The moving half of a small hand gripper. It slides on a flat bar and is pulled shut by a screw that must not turn. Heights are from the bar's lower face.

- Bar: 16 x 7.6 mm, its corners bevelled 2.6 x 1.9 mm.
- Screw: parallel to the bar, directly above it, axis at 13.8 mm. It is 11.6 mm across with flats 7.6 mm apart, facing the bar.
- A snap-in key, 10.2 x 7.8 mm and 14.4 mm long, crosses the screw from above, 8.8 mm from the screw's top end. It ties screw and jaw against a 105 N pull and must be removable.
- Pad: 15 x 7 x 1 mm, its middle 48.3 mm from the bar's centre line and 3.5 mm high. It meets a fixed pad squarely with 30 N.
- The opposite jaw's block is 24 mm wide along the finger.
- 100 a year, no tooling. Indoors, up to 35 °C.

Gripping 48 mm off the bar tries to cock this jaw. A block 20 mm long turns the 1.45 N m into about 73 N at each end of its passage. The passage has only 0.1 mm of play at each edge of the bar. Prints come out looser, and I expect up to 1.3 degrees of tilt, so the pad's seat toes in by 1.5 degrees. The tips meet first, and the grip then lays the pads flat.

It is printed in PLA on its back, which puts the finger along the layers. The roofs of both passages are short bridges. A 4.8 mm wall closes the sleeve under the bar.

The screw's passage has the same two flats as the screw, which stops it turning. The key enters through a 10.6 x 8.2 mm window, and its tips bear in the web between the passages, so it is held on both sides of the screw. An 8 mm hole in the back lets tweezers pinch the key free once the jaw is off the bar.

The model, in CadQuery:

```python
"""Sliding jaw. z = 0 is the bar's lower face; the bar runs along y, with its centre line at x = BAR_X."""

from math import hypot, radians, sqrt, tan
import cadquery as cq

PLAY = 0.2  # a side, round the screw and the key, and above and below the bar
EDGE = 0.4  # lead-ins of the passages
JAW_THREAD_D = 12  # the screw's
BAR_X = -29.5
BLOCK_W = 24
BLOCK_H = 20
BLOCK_T = 22.6
BLOCK_R = 4
SLEEVE_WALL = 5
SLEEVE_CHAMFER = 1.6
SLEEVE_R = 3  # blends the chamfer into the side
BAR_W = 16
BAR_T = 7.6
BAR_BEVEL = (2.6, 1.9)  # across and deep; wide, so that the sleeve's roof is a short bridge
GUIDE_PLAY = 0.1  # at each edge of the bar, 0.22 as printed: the grip cocks the sleeve by 1.3 degrees
TOE = 1.5  # of the sliding jaw's pad, so that the tips meet first and the grip lays the pads flat
TIP_X = -85.3
TIP_H = 3.2
FINGER_T = 7
FINGER_BLEND = 4
FINGER_HEEL = 2  # flat beside the block, before the finger's back slopes
RELIEF_L = 18
RELIEF_DEPTH = 3
PAD_L = 15
SCREW_Z = 13.8
SCREW_T = 7.6
KEY_W = 10.6  # of its window
KEY_H = 8.2
KEY_Y = 11.2  # above the sliding jaw's face
RELEASE_D = 8  # hole behind the key
BLOCK_FRONT, BLOCK_BACK = BAR_X - BLOCK_W / 2, BAR_X + BLOCK_W / 2


def jaw(back):
    """A block with its finger. Its face is y = 0; it lies above that, and has its back at z = back."""
    pad_end = TIP_X + PAD_L

    def edge_at(x, z):
        return cq.selectors.NearestToPointSelector((x, BLOCK_H / 2, z))

    body = (
        cq.Workplane("XZ")
        .polyline([(TIP_X, back), (BLOCK_BACK, back), (BLOCK_BACK, BLOCK_T), (BLOCK_FRONT, BLOCK_T), (BLOCK_FRONT, FINGER_T), (TIP_X, FINGER_T)])
        .close()
        .extrude(-BLOCK_H)
        .edges("|Y and >Z").fillet(BLOCK_R)
        .edges("|Y").edges(edge_at(BLOCK_FRONT, FINGER_T)).fillet(FINGER_BLEND)
    )
    if back:
        body = (
            body.edges("|Y").edges(edge_at(BLOCK_BACK, back)).chamfer(SLEEVE_CHAMFER)
            .edges("|Y").edges(edge_at(BLOCK_BACK, back + SLEEVE_CHAMFER)).fillet(SLEEVE_R)
        )
    slope = (
        cq.Workplane("XY", origin=(0, 0, back))
        .polyline([(TIP_X, TIP_H), (BLOCK_FRONT - FINGER_HEEL, BLOCK_H), (TIP_X, BLOCK_H)])
        .close()
        .extrude(BLOCK_T - back)
    )
    relief = (
        cq.Workplane("XY", origin=(0, 0, back))
        .moveTo(pad_end, 0)
        .threePointArc((pad_end + RELIEF_L / 2, RELIEF_DEPTH), (pad_end + RELIEF_L, 0))
        .close()
        .extrude(BLOCK_T - back)
    )
    return body.cut(slope).cut(relief)


def bar_section(grow):
    across, deep = BAR_BEVEL
    x = BAR_W / 2 + grow - PLAY + GUIDE_PLAY
    y = BAR_T / 2 + grow
    # the bevel's line is deep * x + across * y = bevel
    bevel = deep * BAR_W / 2 + across * (BAR_T / 2 - deep) + grow * hypot(across, deep)
    quarter = [(x, (bevel - deep * x) / across), ((bevel - across * y) / deep, y)]
    points = [
        *quarter,
        *[(-x, y) for x, y in quarter[::-1]],
        *[(-x, -y) for x, y in quarter],
        *[(x, -y) for x, y in quarter[::-1]],
    ]
    return cq.Workplane("XZ", origin=(BAR_X, 0, BAR_T / 2)).polyline(points).close().val()


def screw_section(grow):
    r = JAW_THREAD_D / 2 - PLAY + grow
    y = SCREW_T / 2 + grow
    x = sqrt(r**2 - y**2)
    return (
        cq.Workplane("XZ", origin=(BAR_X, 0, SCREW_Z))
        .moveTo(x, -y)
        .threePointArc((r, 0), (x, y))
        .lineTo(-x, y)
        .threePointArc((-r, 0), (-x, -y))
        .close()
        .val()
    )


def passage(section, play):
    """The room for a bar or screw through a jaw's block, with a lead-in at y = 0."""
    wires = [
        section(grow).translate(cq.Vector(0, y, 0))
        for y, grow in ((0, play + EDGE), (EDGE, play), (BLOCK_H, play))
    ]
    return cq.Workplane(obj=cq.Solid.makeLoft(wires, True))


# the pad's seat toes in
toe = (
    cq.Workplane("XY", origin=(0, 0, FINGER_T))
    .polyline([(TIP_X, 0), (TIP_X, -PAD_L * tan(radians(TOE))), (TIP_X + PAD_L, 0)])
    .close()
    .extrude(-FINGER_T - SLEEVE_WALL)
)
key_window = (
    cq.Workplane("XY", origin=(BAR_X, KEY_Y, BLOCK_T))
    .rect(KEY_W, KEY_H)
    .extrude(SCREW_Z - BLOCK_T)
)
# the key's tips bear in the web between the passages
key_seat = (
    cq.Workplane("XY", origin=(BAR_X, KEY_Y, SCREW_Z))
    .rect(JAW_THREAD_D - 2 * PLAY, KEY_H)
    .extrude(BAR_T / 2 - SCREW_Z)
)
# with the jaw off its bar, tweezers pinch the key's barbs from here
release = (
    cq.Workplane("XY", origin=(BAR_X, KEY_Y, 0))
    .circle(RELEASE_D / 2)
    .extrude(-SLEEVE_WALL)
)

result = (
    jaw(-SLEEVE_WALL)
    .union(toe)
    .cut(passage(bar_section, PLAY))
    .cut(passage(screw_section, PLAY))
    .cut(key_window)
    .cut(key_seat)
    .cut(release)
)
```
